Splashes must not enter a vehicle's body where a steel column, 100 mm square with 8 mm corner radii, rises through its lid. The lid is a 2 mm sheet with an opening that leaves 4 mm at the column's front and both sides and is open to the rear; there the rear panel stands 8 mm behind the column, with its upper edge 10 mm below the lid's top face. The lid drops straight down over the last 20 mm when it is fitted, and comes off for service, while the column stays and carries a wider plate on top. One is needed per vehicle, 50 a year.

The gap differs round the column, and the lid has to come and go, so I want something soft that stays on the column. Closed-cell foam takes up the errors of a welded frame and soaks up no water.

The ring is 6 mm thick at the front and sides, where the gap is 4, and 12 mm at the back, where it is 8. The lid and the rear panel squeeze it by a third. The inside follows the column, and the front corners have a 14 mm radius to keep the thickness even.

It is 20 mm high. From 4 mm above the lid's top it reaches 16 below, so that it also overlaps the rear panel's edge by 6 mm. It is laser cut in one piece. As the plate above is wider than the column, the ring is slit at the back when fitted, then bonded to the column. The slit is bonded shut too, or water would run down through it.

The part in build123d (millimetres):

```python
"""Pedestal gasket."""

from types import SimpleNamespace as Sizes
from build123d import *

ARM_Z = 770
LID = Sizes(side=690, z=ARM_Z - 90, t=2, edge=13)
COLUMN = Sizes(side=100, wall=5, corner=8)
GASKET = Sizes(gap=4, width=6, back=12, z=LID.z - 16, height=20)  # closed-cell foam round the pedestal

g = GASKET
with BuildPart() as gasket:
    with BuildSketch() as plan:
        with Locations((0, (g.back - g.width) / 2)):
            Rectangle(COLUMN.side + 2 * g.width, COLUMN.side + g.width + g.back)
        fillet(plan.vertices().group_by(Axis.Y)[0], COLUMN.corner + g.width)
        RectangleRounded(COLUMN.side, COLUMN.side, COLUMN.corner, mode=Mode.SUBTRACT)
    extrude(amount=g.height)

result = gasket.part
```
